Under a robot's hood a small circuit board shares out the encoder lines. This part holds it upright and earths it.

Datum: the turret's flat top, midway between two M4 threads that stand 56 mm apart across the robot.

- The top face is free from 8.5 mm in front of the threads to 12.5 mm behind them; an opening follows.
- The board is 90 wide and 68 high, with its centre 70 above the top face. Its front side stands 16.6 behind the threads. It has four M3 holes on 80 × 58, plated to earth the cable screens.
- Three metal cable clips, M3, sit in the same plane as the board's front side, 15 above the top face: one 38.5 to the robot's right, two 4.5 and 33 to its left.
- Load: the board, four cables (three in the clips, and a thin one that plugs into the board's rear side), and the arm's shaking.
- Needed: 300 a year.

An upright board on a narrow ledge asks for an angle, and one bend in sheet steel gives it. I use 1.9 mm S235, laser cut and zinc plated, so that the screens find earth through the metal.

The foot is 17 mm long and lies wholly on the ledge, with two Ø4.5 holes for its screws. The upright rises 10.5 mm behind the screws. It is 94 wide, 2 more than the board on each side, and 106 high, which covers the board's top edge at 104.

Seven Ø4.2 holes take self-clinching M3 standoffs, four for the board and three for the clips. The standoffs are 8 mm long and pressed in flush with the front of the sheet, so they hold everything 6.1 mm off the steel, clear of the soldered side. Such a standoff needs about 6 mm from its centre to the sheet's edge, or the edge bulges and the grip suffers. An upright only as wide as the board would leave the board's four holes 5 at the sides; 94 leaves 7. The inside of the bend has a radius of 2, about the sheet's thickness.

The part in build123d (millimetres):

```python
"""Board bracket. The upright's outer face lies at x = 0, the foot stands on z = 0.
The origin is 10.5 behind the brief's datum; +x points to the robot's rear, +y to its right."""

import math
from typing import NamedTuple
from build123d import *

THIN_SHEET = 1.9
TAP_DRILL = {3: 2.5, 4: 3.3, 5: 4.2, 6: 5, 8: 6.8, 10: 8.5, 12: 10.2}
CLEAR = {3: 3.4, 4: 4.5, 5: 5.5, 6: 6.6, 8: 9, 10: 11, 12: 13.5}
COUNTERBORE = {4: 8, 5: 10, 6: 11, 8: 14, 10: 18, 12: 20}
DRILL_POINT = 140
MARK_D, MARK_DEPTH = 4, 5  # for Mark, which this part does not use
TURRET_TOP = 266
BRACKET_X, BRACKET_FOOT, BRACKET_WIDTH, BRACKET_HEIGHT, BRACKET_BEND = -35, 17, 94, 106, 2  # the width leaves 7 beside the board's standoffs
BRACKET_SCREW_X, BRACKET_SCREW_Y = -45.5, 28
BOARD_PITCH = (80, 58)
BOARD_Z = 336
BOARD_PLUGS = {"trunk": 27, "supply": 7, "axis 2": -24}
CLIP_Z = 281
CLIP_REACH = 6.5
SIGNAL_D = 10
ENCODER_D = 5


def tan(angle):
    return math.tan(math.radians(angle))


def corners(size, centre=(0, 0)):
    return [(centre[0] + u * size[0] / 2, centre[1] + v * size[1] / 2) for u, v in ((1, 1), (-1, 1), (-1, -1), (1, -1))]


def spot(side, level, u, v):
    """A point of a face that looks toward side ("+X" to "-Z"); u and v are the other two coordinates."""
    return Vector({"X": (level, u, v), "Y": (u, level, v), "Z": (u, v, level)}[side[1]])


def face_plane(side, level, u=0, v=0):
    return Plane(spot(side, level, u, v), x_dir=spot(side, 0, 1, 0), z_dir=spot(side, int(side[0] + "1"), 0, 0))


def places(holes):
    return [face_plane(holes.side, holes.level, *point).location for point in holes.points]


def revolved(profile):
    """A solid about z through (radius, z) points."""
    with BuildPart() as part:
        with BuildSketch(Plane.XZ):
            Polygon(*profile, align=None)
        revolve(axis=Axis.Z)
    return part.part


def point_length(d):
    return d / 2 / tan(DRILL_POINT / 2)


class Drilled(NamedTuple):
    """Plain holes from the face that a head bears on, with a counterbore or spot face above it."""

    side: str
    level: float
    points: list
    d: float
    depth: float
    sunk: float = 0
    height: float = 0
    reamed: bool = False

    def tool(self):
        r = self.d / 2
        top = [(0, self.height), (self.sunk / 2, self.height), (self.sunk / 2, 0)] if self.sunk else [(0, 0)]
        return revolved([*top, (r, 0), (r, -self.depth), (0, -self.depth - point_length(self.d))])


def bolt_holes(side, level, points, size, depth, height=0):
    return Drilled(side, level, points, CLEAR[size], depth, COUNTERBORE[size] if height else 0, height)


class Port(NamedTuple):
    """A tapped cross hole, drilled in a jig along -z of its place."""

    place: Location
    size: int
    depth: float
    drilled: float

    def tool(self):
        r, core = self.size / 2, TAP_DRILL[self.size] / 2
        return revolved([(0, 1), (r, 1), (r, -self.depth), (core, -self.depth), (core, -self.drilled), (0, -self.drilled - core / tan(59))])


class Mark(NamedTuple):
    """A mastering hole, drilled in a jig along -z of its place."""

    place: Location

    def tool(self):
        r = MARK_D / 2
        return revolved([(0, 2), (r, 2), (r, -MARK_DEPTH), (0, -MARK_DEPTH - r / tan(59))])


def machine(*features):
    """Cuts faces, seats and holes into the part that is being built."""
    for feature in features:
        tool = feature.tool()
        with Locations(*([feature.place] if isinstance(feature, (Port, Mark)) else places(feature))):
            add(tool, mode=Mode.SUBTRACT)


BRACKET_POINTS = [(BRACKET_SCREW_X, y) for y in (-BRACKET_SCREW_Y, BRACKET_SCREW_Y)]
STANDOFF_D = 4.2
BOARD_POINTS = corners(BOARD_PITCH)
BOARD_CLIPS = ((BOARD_PLUGS["trunk"], SIGNAL_D, 1), (BOARD_PLUGS["supply"], SIGNAL_D, -1), (BOARD_PLUGS["axis 2"], ENCODER_D, -1))  # cable, its size, side of the screw
CLIP_POINTS = [(y + side * (d / 2 + CLIP_REACH), CLIP_Z - BOARD_Z) for y, d, side in BOARD_CLIPS]
STANDOFF_HOLES = Drilled("+X", 0, [(y, z + BOARD_Z - TURRET_TOP) for y, z in BOARD_POINTS + CLIP_POINTS], STANDOFF_D, THIN_SHEET)

t = THIN_SHEET
with BuildPart() as part:
    with BuildSketch(Plane.XZ) as section:
        Polygon((0, 0), (0, BRACKET_HEIGHT), (-t, BRACKET_HEIGHT), (-t, t), (-BRACKET_FOOT, t), (-BRACKET_FOOT, 0), align=None)
        fillet(section.vertices().sort_by_distance((-t, t))[0], BRACKET_BEND)
        fillet(section.vertices().sort_by_distance((0, 0))[0], BRACKET_BEND + t)
    extrude(amount=BRACKET_WIDTH / 2, both=True)
    machine(bolt_holes("+Z", t, [(x - BRACKET_X, y) for x, y in BRACKET_POINTS], 4, t), STANDOFF_HOLES)

result = part.part
```
